A gyro on a small flight board must be kept from motor vibration of up to 800 Hz. Four of these pieces, one in each corner of the board, carry it and also support a second board above.

Measure from the top face of the plastic post under each corner. The post is about 4 mm across and has a spigot 2.9 mm in diameter and 0.7 mm high. The flight board is 1.0 mm thick with a 3.2 mm hole, and its underside belongs at 2.0 mm. The upper board's underside is at 6.7 mm and should be held without rattle. A screw with a 2.0 mm shank passes through the middle and stops on the spigot, so it never clamps the piece by itself.

The piece goes into the board by hand, before the board meets its posts. 80,000 a year.

Soft rubber between post and board is the whole job, so this is a silicone grommet, pressed in a mould. Silicone also stretches enough to strip off the groove's undercut and to be pulled through the board by hand.

The groove is 1.0 mm high and 3.2 mm across and fills the board's hole. Flanges of 4.4 mm above and below it hold the board at 2.0 mm. The foot has a 2.9 mm recess, 0.7 mm deep, that fits over the spigot and centres the piece.

The upper part runs on to 7.0 mm. With the second board at 6.7 mm it is squeezed by 0.3 mm, which stops rattle without making it hard. The 2.1 mm bore clears the screw's shank, so little vibration passes through metal. Both ends taper slightly, which helps the foot through the board's hole from above.

The model, in CadQuery:

```python
"""Damper. A grommet in the board's corner, long enough to carry the upper board; its foot sits over the post's spigot."""

import cadquery as cq

RING_TOP = 27
POST_TOP = 26
SPIGOT_D = 2.9
SPIGOT_H = 0.7
BOARD_T = 1.0
BOARD_Z = RING_TOP + 1
BOARD_HOLE = 3.2
DAMPER_D, DAMPER_BORE, DAMPER_SQUEEZE = 4.4, 2.1, 0.3
SHOULDER_L = 7
VIDEO_T = 1.0
VIDEO_Z = POST_TOP + SPIGOT_H + SHOULDER_L - VIDEO_T

r, neck, bore = DAMPER_D / 2, BOARD_HOLE / 2, DAMPER_BORE / 2
low, high, top = BOARD_Z - POST_TOP, BOARD_Z + BOARD_T - POST_TOP, VIDEO_Z + DAMPER_SQUEEZE - POST_TOP
damper = (
    cq.Workplane("XZ")
    .polyline([
        (bore, SPIGOT_H), (SPIGOT_D / 2, SPIGOT_H), (SPIGOT_D / 2, 0), (r - 0.2, 0), (r, 0.6), (r, low),
        (neck, low), (neck, high), (r, high), (r - 0.2, top), (bore, top),
    ])
    .close()
    .revolve(360, (0, 0, 0), (0, 1, 0))
)

result = damper
```
